This is the wearer-side wall of an exoskeleton's joint drive. Origin: joint axis; x forward, y toward mid-thigh, z outward. Its outside lies at z=-33.

- Covers meet it at x=71, x=-49 and y=183.
- Pillars end at z=-26.5, with 8 mm pilots and M5 screws: (64.5,58), (62,175.5), (-36,67).
- A gear wall ends there too, radius 63: M4 screws at -4°, 22°, 66°, 124°; 3 mm pegs at 9°, 55°.
- 6 mm stop pins end at z=-22.5, radius 63.2, at 133° and 347°; 0.4 kN each.
- A guard ring, inner radius 66.7, turns above z=-13.5 and needs backing.
- A 34 mm bar lies at x=35 on z=-30. At the hip it slides, as far as y=6; at the knee it is held by M4 screws at x=26 and 44, y=95 and 123.
- A 10 mm spigot at (35,140) enters 2.9 mm, over a 3.6 mm spring; 2.6 kN along y.
- An encoder, 18 x 42, at (-11.3,107.3) reaches z=-31.3. It shifts 1 mm either way along y when the belt is tensioned.
- M3 cover threads: (64.5,44), (64.5,120), (-11,81), (-11,158).
- The rear cover's tabs stand on z=-26.5; countersunk M3 screws enter them from outside at (-42,100) and (-42,150).
- A belt guard inside needs M3 threads at (14.5,72) and (13,86), a cable clip outside an M4 thread at (-6.5,69).
- A 6 mm cable bundle passes through at x=-6 to 4, y=137 to 161.
- Clamp studs pass through, M6 at (35,140) and M5 at (8.5,142), in 8 mm sleeves that end at z=-22.
- 120 yearly; keep it light.

Many parts locate on this wall, and it must weigh little. It is milled from 7075 plate and anodised. The seats for pillars and gear wall are cut in one set-up, so they line up with each other.

- The plate is 6.5 mm thick. Pockets take it down to 2.5 mm where nothing is fastened.
- A rim rises 12.5 mm round the closed end and holds the stop pins in holes 9 mm deep.
- Three bosses stand 0.4 mm inside the guard ring and back it if someone pushes it in.
- The bar lies in a channel 3 mm deep. Behind it the plate is thickened, which leaves 7 mm of thread for the M4 screws.
- The spigot's seat is 6.5 mm deep: 2.9 mm for the spigot and 3.6 mm for its spring. The load presses with 2,600/(10 × 2.9) = 90 MPa.
- The encoder's pocket leaves a 1.4 mm skin.

CAD program (build123d, mm):

```python
"""Inner plate A."""

from functools import cache
from math import atan2, cos, degrees, radians, sin, tan
from build123d import *

ADD = Mode.ADD
CUT = Mode.SUBTRACT


def polar(radius, angle, about=(0, 0)):
    return (about[0] + radius * cos(radians(angle)), about[1] + radius * sin(radians(angle)))


CLEAR = {3: 3.4, 4: 4.5, 5: 5.5, 6: 6.6, 8: 9, 10: 11}
SUNK = 2.24  # ISO 10642 head, in diameters
DRILL_POINT = 140
CUTTER_R = 3.2  # inside corners of milled pieces
END_R, DRIVE_LEN, DRIVE_REAR, FACE = 71, 183, -51, 33
WALL = 2
RIM_R = 67.5
RIM_IN = -14
RIB = 22
INNER = -26.5
INNER_FLOOR, INNER_RIB = -30.5, -23
BAR_X = 35
BAR_W = 34
CHANNEL_START = 5
CHANNEL_DEPTH = 3
BAR_SCREWS = [(BAR_X + dx, y) for dx in (-9, 9) for y in (95, 123)]
THIGH_STUD, CUFF_STUD = (BAR_X, 140), (8.5, 142)
SPIGOT_D = 10
SPIGOT_SEAT = 6.5
PILLARS = [(64.5, 58), (62, 175.5), (-36, 67)]
PILOT_D = 8
PILOT_L = 2
GEAR_WALL_R = 63
GEAR_WALL_ANGLES = (-4, 22, 66, 124)
GEAR_WALL_SCREWS, GEAR_WALL_PEGS = ([polar(GEAR_WALL_R, a) for a in angles] for angles in (GEAR_WALL_ANGLES, (9, 55)))
PEG_SEAT = (3.2, 2)
COVER_SCREWS = [(64.5, 44), (64.5, 120)]
REAR_TABS = [(-42, 100), (-42, 150)]
STOP_R = 63.2
STOP_ANGLES = (43, 257)
STOP_PIN, STOP_BOSS = (6, 50), 11
STOP_PINS = [polar(STOP_R, 90 + a) for a in STOP_ANGLES]
GUARD_BORE = 66.7
GUARD_GUIDES, GUIDE_D, GUIDE_TOP, GUIDE_PLAY = (96, 150, 204), 7, -10.5, 0.4  # bosses of the inner plate back it between the stop pins
MOTOR_SPAN, MOTOR_ANGLE = 107.93, 96
MOTOR = polar(MOTOR_SPAN, MOTOR_ANGLE)
BELT_GUARD_SCREWS = [(14.5, 72), (13, 86)]
BELT_TAKE_UP = 1
SENSOR = (18, 42)
SENSOR_Z = -28
PCB_T = 1.6
CLIP_REACH = 10.5
HIP_CLIP = (4, 69)
HOOD_SCREWS = [(-11, 81), (-11, 158)]
CABLE_SLOT = (-6, 4, 137, 161)


def poly(*points):
    face = Face(Wire.make_polygon([(x, y, 0) for x, y in points]))
    return Sketch([face if face.normal_at().Z > 0 else Face(Wire.make_polygon([(x, y, 0) for x, y in points[::-1]]))])


def contour(*points):
    """A closed outline. A point given as (x, y, "arc") is the middle of an arc between its neighbours."""
    edges, points = [], [*points, points[0]]
    for k, (a, b) in enumerate(zip(points, points[1:])):
        if len(b) == 3:
            edges.append(Edge.make_three_point_arc(a, b[:2], points[k + 2]))
        elif len(a) == 2:
            edges.append(Edge.make_line(a, b))
    face = Face(Wire(edges))
    return Sketch([face]) if face.normal_at().Z > 0 else contour(*points[:0:-1])


def disc(radius, at=(0, 0)):
    return Sketch([Face(Wire.make_circle(radius, Plane.XY.shift_origin((*at, 0))))])


def discs(radius, spots):
    return Sketch() + [disc(radius, at) for at in spots]


def rounded(sketch, radius, where=lambda corner: True):
    face = sketch.faces()[0]
    return Sketch([face.fillet_2d(radius, [v for v in face.vertices() if where(v)])])


def rect(x0, x1, y0, y1, radius=0):
    plain = poly((x0, y0), (x1, y0), (x1, y1), (x0, y1))
    return rounded(plain, radius) if radius else plain


def centred(width, height, radius=0, at=(0, 0)):
    return rect(at[0] - width / 2, at[0] + width / 2, at[1] - height / 2, at[1] + height / 2, radius)


def slot(a, b, width):
    way, r = degrees(atan2(b[1] - a[1], b[0] - a[0])), width / 2
    return contour(polar(r, way - 90, a), polar(r, way - 90, b), (*polar(r, way, b), "arc"), polar(r, way + 90, b), polar(r, way + 90, a), (*polar(r, way + 180, a), "arc"))


def sector(inner, outer, start, end):
    mid = (start + end) / 2
    back = [polar(inner, end), (*polar(inner, mid), "arc"), polar(inner, start)] if inner else [(0, 0)]
    return contour(polar(outer, start), (*polar(outer, mid), "arc"), polar(outer, end), *back)


def grown(sketch, by):
    faces = []
    for face in sketch.faces():
        new = Sketch([Face(face.outer_wire().offset_2d(by))])
        faces.append(new - [Face(w.offset_2d(-by)) for w in face.inner_wires()] if face.inner_wires() else new)
    return Sketch() + faces


def milled(sketch, radius=CUTTER_R):
    """The outline as a cutter leaves it: its inside corners and narrow gaps are filled to that radius."""
    return grown(grown(sketch, radius), -radius)


def layer(sketch, z0, z1, mode=ADD, on=Plane.XY):
    extrude(on.offset(z0) * sketch, amount=z1 - z0, dir=on.z_dir, mode=mode)


def above(z, points, on=Plane.XY):
    return [on.location * Pos(x, y, z) for x, y in points]


def below(z, points, on=Plane.XY):
    return [spot * Rot(180, 0, 0) for spot in above(z, points, on)]


def bored(spots, profile):
    """Holes with that (radius, depth) profile. A spot's z points out of the material."""
    tool = Solid.revolve(Face(Wire.make_polygon([(0, 0, 0), *((r, 0, -depth) for r, depth in profile)])), 360, Axis.Z)
    with Locations(*spots):
        add(tool, mode=CUT)


def drilled(spots, d, depth, point=False, angle=DRILL_POINT):
    bored(spots, [(d / 2, 0), (d / 2, depth), (0, depth + point * d / 2 / tan(radians(angle / 2)))])


def countersunk(spots, d, depth):
    head, shank = SUNK * d / 2, CLEAR[d] / 2
    bored(spots, [(head, 0), (shank, head - shank), (shank, depth), (0, depth)])


def bar_channel():
    return rect(BAR_X - BAR_W / 2, BAR_X + BAR_W / 2, CHANNEL_START, DRIVE_LEN + 10, CUTTER_R)


GUIDE_SPOTS = [polar(GUARD_BORE - GUIDE_PLAY - GUIDE_D / 2, 90 + a) for a in GUARD_GUIDES]


def gear_wall_heads(hand=1):
    """On the inner plate's face, or on the floor of its channel."""
    return [below(CHANNEL_DEPTH * (abs(x - BAR_X) < BAR_W / 2) - FACE, [(hand * x, y)])[0] for x, y in GEAR_WALL_SCREWS]


def rim(guides=(), beside=()):
    """Round the drive's end, with the bosses of the stop pins, the feet of the guard ring's guides, and what stands close beside it."""
    bosses = [slot(pin, polar(END_R, 90 + a), STOP_BOSS) for pin, a in zip(STOP_PINS, STOP_ANGLES)]
    bosses += [slot(at, polar(END_R, 90 + a), GUIDE_D + 1) for at, a in zip(GUIDE_SPOTS, guides)]
    return milled((sector(RIM_R, END_R, 90 + STOP_ANGLES[0], 362) + [*bosses, *beside]) & disc(END_R))


@cache
def make_inner_plate_a():
    with BuildPart() as plate:
        layer(milled(disc(END_R) + rect(DRIVE_REAR + WALL, END_R, 0, DRIVE_LEN)), -FACE, INNER)
        layer(rim(GUARD_GUIDES), INNER, RIM_IN)
        layer(discs(GUIDE_D / 2, GUIDE_SPOTS), RIM_IN, GUIDE_TOP)
        layer(milled(rect(BAR_X - 15, BAR_X + 15, 88, 130, CUTTER_R) + slot(THIGH_STUD, (BAR_X, 120), 18)), INNER, INNER_RIB)
        layer(disc(9, THIGH_STUD) + disc(4.4, CUFF_STUD), INNER, -RIB)
        pockets = [rounded(sector(16, 56, a, a + 62), 5) for a in (146, 214, 282)]
        pockets += [rect(-30, 14, 38, 60, 5), rect(-36, 14, 122, 134, 5), rect(-36, -19, 78, 126, 5), rect(-36, -19, 130, 178, 5), rect(56, 68, 66, 114, 5), rect(56, 68, 126, 142, 5)]
        layer(Sketch() + pockets, INNER_FLOOR, INNER, CUT)
        layer(centred(SENSOR[0] + 2, SENSOR[1] + 2 * BELT_TAKE_UP + 1, 4, MOTOR), SENSOR_Z - PCB_T - 2, INNER, CUT)
        drilled(above(INNER, GEAR_WALL_PEGS), *PEG_SEAT, point=True)
        drilled(above(INNER, PILLARS), PILOT_D, PILOT_L + 0.2)
        layer(rect(*CABLE_SLOT, 4), -FACE, INNER, CUT)
        layer(bar_channel(), -FACE, CHANNEL_DEPTH - FACE, CUT)
        countersunk(below(-FACE, PILLARS), 5, 10)
        countersunk(gear_wall_heads(), 4, FACE + INNER)
        countersunk(below(-FACE, REAR_TABS), 3, 10)
        drilled(above(RIM_IN, STOP_PINS), STOP_PIN[0] + 0.1, 9, point=True)
        drilled(below(-FACE, [THIGH_STUD]), 6.2, FACE)
        drilled(below(CHANNEL_DEPTH - FACE, [THIGH_STUD]), SPIGOT_D, SPIGOT_SEAT)
        drilled(below(-FACE, [CUFF_STUD]), 5.3, FACE)
        drilled(below(-FACE, [*COVER_SCREWS, *HOOD_SCREWS, *BELT_GUARD_SCREWS]), 3, 10)
        drilled(below(-FACE, [(HIP_CLIP[0] - CLIP_REACH, HIP_CLIP[1]), *BAR_SCREWS]), 4, 10)
    return plate.part


result = make_inner_plate_a()
```
